The owner of a pool cleaner has to see from the pool's edge whether its green status lamp is lit. The lamp is a 3 mm LED, deep inside a sealed housing; this piece brings its light out.

The housing has a 3.5 mm hole with a round recess above it, 7.1 mm across. Measured from the recess's floor, the tip of the LED lies 23.3 mm below, on the same axis. The joint must be watertight at 3 m, where the water presses with 30 kPa, and it sees sun and chlorine. The piece goes in from outside. 30,000 a year.

The LED sits too deep for a plain window, so the lens gets a stem that works as a light pipe. Clear PC is tough enough for a part that stands exposed on the top, and it moulds in one piece. It must be a UV-stabilised grade, as plain PC yellows in the sun.

The stem is 22.5 mm long and ends 0.8 mm above the LED. That is close enough to catch most of its light, and the two can't touch when the lamp is fitted. It tapers from 3.46 mm under the head to 3 mm at the tip, so it finds the hole easily and draws from the mould.

The head is 7 mm across and lies on the recess's floor, which gives a ring nearly 2 mm wide for glue. The water pushes it inward with only 30 kPa × 38.5 mm² = 1.15 N, onto its seat. Its domed top, 2.5 mm high, spreads the light to the side.

CAD program (CadQuery, mm):

```python
"""Lens."""

import cadquery as cq

LENS_AT = (0, 18, 331)
TOP_Z = 302.5


def make_lens():
    """Its stem leads the light up from the LED, which stands on a circuit board at height TOP_Z in the product.
    The recess's floor, at LENS_AT in the product, lies at z = 0 here."""
    stem = LENS_AT[2] - TOP_Z - 6
    return (
        cq.Workplane("XZ")
        .polyline([(0, -stem), (1.5, -stem), (1.73, 0), (3.5, 0), (3.4, 1.6), (2, 2.3), (0, 2.5)])
        .close()
        .revolve(360, (0, 0, 0), (0, 1, 0))
    )


result = make_lens()
```
